Design the member that ties the left and right posts of a wafer dryer's frame together. It is used at five levels, at the front and at the rear.

- The posts are 30 x 30 x 3 mm 304 stainless tube. Their inner faces are 420 mm apart at all ten places, also where the front posts lean back.
- Someone may push the cabinet sideways at its top with 250 N. Front and rear frames share this equally. The tallest bays that meet at one member are 557 and 522 mm high.
- At the rear, some members carry a welded sheet guide, 20 mm wide, or M5 earth studs 30 mm either side of the middle, all on the top face.
- Cleanroom, with occasional drips of water.
- 400 a year.

Because the gap is 420 mm everywhere, one square-ended piece serves all ten places; at the leaning posts it is simply turned with them. I saw it from the posts' 30 x 30 x 3 mm 304 tube. Equal walls weld evenly, and the faces come out flush.

A sideways push puts 62.5 N on each post. The half bays above and below then bend the rail's end with 62.5 x (0.28 + 0.26) = 34 N m. On a section modulus of about 2,480 mm³ this is 14 MPa, which is low for 304.

Welding closes both ends, so the air inside needs a way out. A 3 mm hole goes through the front and rear walls at mid-length. A sideways push causes no bending there, and the top face stays whole for guides and studs.

CAD program (CadQuery, mm):

```python
"""Cross rail, drawn standing on its left end: z runs along it to the right, x to the rear, and +y is its top."""

import cadquery as cq

WIDTH = 500
SKIN = 10
INNER_X = WIDTH / 2 - SKIN
TUBE, TUBE_WALL, TUBE_R = 30, 3, 4
BAY_X = INNER_X - TUBE

length = 2 * BAY_X
across = [BAY_X]
across_d = 3

bore = (
    cq.Workplane("XY")
    .rect(TUBE - 2 * TUBE_WALL, TUBE - 2 * TUBE_WALL)
    .extrude(length)
    .edges("|Z")
    .fillet(TUBE_R - TUBE_WALL)
)

holes = (
    cq.Workplane("YZ", origin=(-TUBE / 2, 0, 0))
    .pushPoints([(0, z) for z in across])
    .circle(across_d / 2)
    .extrude(TUBE)
)

tube = (
    cq.Workplane("XY")
    .rect(TUBE, TUBE)
    .extrude(length)
    .edges("|Z")
    .fillet(TUBE_R)
    .cut(bore)
    .cut(holes)
)

result = tube
```
